- The tool flange at the end of a robot arm. Every tool the user fits is screwed to it.
- Datum: the tool face; depths run toward the robot.
- Tool side, to ISO 9409-1-160: 200 mm across, 100 mm centring recess, eleven M12 threads and one 12 mm dowel hole on a 160 mm circle.
- Robot side: a reducer's output face at 30 mm depth, 125 mm across, with twelve M10 threads on a 76 mm circle. The reducer's fixed case, 153 mm across, begins at 40 mm.
- Load: 235 kg with its centre 300 mm beyond the tool face, in any direction; 1,700 N m peak torque about the axis.
- A 6 mm gauge hole in the rim marks the zero position.
- Damp hall; tools are changed often.
- Number: 1,000 a year.

Two patterns of different size meet here: twelve screws on 76 mm to the robot and twelve holes on 160 mm to the tool. A single turned disc joins them, with both centrings on one axis.

- The outer flange is 24 mm thick, so each M12 has thread for twice its diameter. The threads will see many tool changes, hence tempered 42CrMo4.
- A 22 mm web spans the middle. The M10 heads sink 11 mm into it and stay below the floor of the centring recess, clear of any tool spigot.
- At the back, a 140 mm collar slips 5 mm over the reducer's output. It ends 5 mm short of the fixed case.

With the load held level, the reducer joint bends with 2,305 N x 0.33 m = 760 N m. The most loaded screw gains 4 x 760/(12 x 0.076) = 3.3 kN. Peak torque asks more: 31 kN of clamping from each screw at 0.12 friction.

The disc is turned from bar, drilled and zinc-plated.

The part in CadQuery (millimetres):

```python
"""Turning disc."""

import math
import cadquery as cq

DRILL_POINT = 118
REDUCER_PLAY = 0.16
CARRIER = 125
CARRIER_PCD, CARRIER_COUNT = 76, 12
CLEAR = {10: 11}
EDGE = 1
DISC_D = 200
TOOL_PCD = 160
DISC_SCREW_SEAT = -19
RECESS_FLOOR = -8


def ream(d, depth, lead=0):
    """A cutter down from z = 0, with a drill point 1 mm below the reamed depth. lead: metal above the level."""
    end = -depth - 1
    point = d / 2 / math.tan(math.radians(DRILL_POINT / 2))
    return (
        cq.Workplane("XZ")
        .polyline([(0, lead), (d / 2, lead), (d / 2, end), (0, end - point)])
        .close()
        .revolve(360, (0, 0), (0, 1))
    )


# The (radius, z) points of the turned piece, with each outer corner chamfered
r_disc = DISC_D / 2
r_carrier = (CARRIER + REDUCER_PLAY) / 2
profile = [
    (70 - EDGE, -35),
    (70, -35 + EDGE),
    (70, -24),
    (r_disc - EDGE, -24),
    (r_disc, -24 + EDGE),
    (r_disc, -EDGE),
    (r_disc - EDGE, 0),
    (50 + EDGE, 0),
    (50, -EDGE),
    (50, RECESS_FLOOR),
    (0, RECESS_FLOOR),
    (0, -30),
    (r_carrier, -30),
    (r_carrier, -35 + EDGE),
    (r_carrier + EDGE, -35),
]
body = cq.Workplane("XZ").polyline(profile).close().revolve(360, (0, 0), (0, 1))

# Screws into the reducer's carrier
body = (
    body.copyWorkplane(cq.Workplane("XY", origin=(0, 0, RECESS_FLOOR)))
    .polarArray(CARRIER_PCD / 2, 0, 360, CARRIER_COUNT)
    .cboreHole(CLEAR[10], 17.5, RECESS_FLOOR - DISC_SCREW_SEAT)
)

# Tool ring: eleven threads and one reamed hole
body = (
    body.copyWorkplane(cq.Workplane("XY"))
    .polarArray(TOOL_PCD / 2, 30, 300, 11)
    .hole(12)
)
body = body.cut(ream(12, 15).translate((TOOL_PCD / 2, 0, 0)))

# Zero seat in the rim, for a pin of the gauge
zero_seat = (
    ream(6, 8, 1)
    .rotate((0, 0, 0), (0, 1, 0), -90)
    .translate((-DISC_D / 2, 0, -12))
)

result = body.cut(zero_seat)
```
